A hood of bent 1.5 mm steel sheet covers the filter fan on a machine's roof, and both of its ends are open. Each end needs closing, so that the fan draws mainly through the inlet slots in the hood's sloping face.

Measured from the roof and from the hood's upright rear face, the hood's outside rises to 200 mm, runs level to 575 mm and then slopes straight down to 780 mm, where it meets the top of an outward foot, 1.5 mm thick, that lies on the roof. Its two upper bends have an outside radius of 25.5 mm. The part also has to keep the hood in shape when it is lifted off by hand; it stands indoors at 20 to 25 °C, and 80 are needed a year.

The part closes a profile and braces it, so a flat plate joined all along the hood's edge does both. I cut it by laser from 1.5 mm DC01, the same steel and thickness as the hood, so that the two weld evenly and are powder-coated together. At 80 a year a blanking tool isn't worth having.

The outline follows the hood's outside: 780 mm long, 200 high, level for 575 mm. Its two upper corners are rounded to 25.5 mm to run flush with the bends. The plate covers the sheet's cut edge, which leaves an outside corner to weld. At the low end the slope stops in an upright toe 1.5 mm high, as thick as the hood's foot, and not in a knife edge.

A slot of 24 × 26 mm lies near the upper edge, 382 mm from the rear, and lets in a little air beside the inlet slots.

CAD program (OpenSCAD, mm):

```openscad
// Hood side.

$fn = 96;

SHEET = 1.5;
HOOD_Y = [325, 1105];
HOOD_H = 200;
HOOD_FLAT = 575;
HOOD_R = 24;
HOOD_SLOT_AT = [382, 182];  // its middle, from the hood's upright rear face and the roof
HOOD_SLOT = [24, 26];
SLOT_R = 3;

function extent(span) = abs(span[1] - span[0]);

function arc(centre, r, from, to, steps = 24) =
    [for (i = [0 : steps])
        let (a = from + (to - from) * i / steps)
        centre + r * [cos(a), sin(a)]];

module rounded_rectangle(size, r) {
    offset(r = r)
        square(size - [2 * r, 2 * r], center = true);
}

module side() {
    r = HOOD_R + SHEET;
    slope = atan2(HOOD_H - SHEET, extent(HOOD_Y) - HOOD_FLAT);  // below the horizontal

    difference() {
        polygon(concat(
            [[0, 0], [extent(HOOD_Y), 0], [extent(HOOD_Y), SHEET]],
            arc([HOOD_FLAT - r * tan(slope / 2), HOOD_H - r], r, 90 - slope, 90),
            arc([r, HOOD_H - r], r, 90, 180)
        ));
        translate(HOOD_SLOT_AT)
            rounded_rectangle(HOOD_SLOT, SLOT_R);
    }
}

rotate([90, 0, 90])
    linear_extrude(height = SHEET, center = true)
        side();
```
